Each axle of a small field robot hangs on a welded box that stands out from the body. Four lengthwise members, two on each side, join this box to its mounting flange.

- Datum: the flange's outer face. The axle is 178 mm from it.
- On each side one member lies above the other, with 25 mm square posts between them, centred 77 and 279 mm from the datum.
- Suspension brackets are welded to the flat outer side.
- A sheet cover closes the front, with its inner face at 291.5 mm.
- Wheel load: 680 N a side, doubled over a rut, shared by the two members of that side.
- Mud and rain; 24 are needed a year.

As a cautious case, let the two members of a side bend as separate cantilevers, with no help from the posts. Each then takes 680 N at 178 mm in a rut, which is 121 N m.

A 25 mm square tube with 2 mm walls has a section modulus of about 1,250 mm³, so the stress is 97 MPa. S235 yields at 235. The square section also matches the posts and gives the brackets a flat side to weld to. A round tube would need every joint coped.

The length is 290 mm, which ends 1.5 mm short of the cover. Both ends are sawn square, and there are no holes, as all its joints are welds. Powder coating follows welding.

CAD program (FreeCAD, mm):

```python
"""Nose rail: one lengthwise member of the box. It lies along z with its middle at the origin, so the flange's outer face is at z = 145."""

import FreeCAD as App
import Part
from FreeCAD import Vector

TUBE_WALL = 2
FRAME_Y = 237
SKIN = 1.5
AXLE_Y = 420
NOSE_TUBE = 25
NOSE_TUBE_R = 2.5
NOSE_POST_Y = 101
NOSE_FLANGE = 5
NOSE_ROOT = AXLE_Y - FRAME_Y - NOSE_FLANGE
NOSE_END = -NOSE_POST_Y - NOSE_TUBE / 2
NOSE_RAIL_L = NOSE_ROOT - NOSE_END - SKIN


def rounded_bar(side, r, length):
    bar = Part.makeBox(side, side, length, Vector(-side / 2, -side / 2, -length / 2))
    # the four lengthwise edges have their middles at z = 0
    corners = [e for e in bar.Edges if abs(e.CenterOfMass.z) < 1e-6]
    return bar.makeFillet(r, corners)


def square_tube(side, r, length):
    outer = rounded_bar(side, r, length)
    inner = rounded_bar(side - 2 * TUBE_WALL, r - TUBE_WALL, length)
    return outer.cut(inner)


rail = square_tube(NOSE_TUBE, NOSE_TUBE_R, NOSE_RAIL_L)

result = rail
Part.show(result)
```
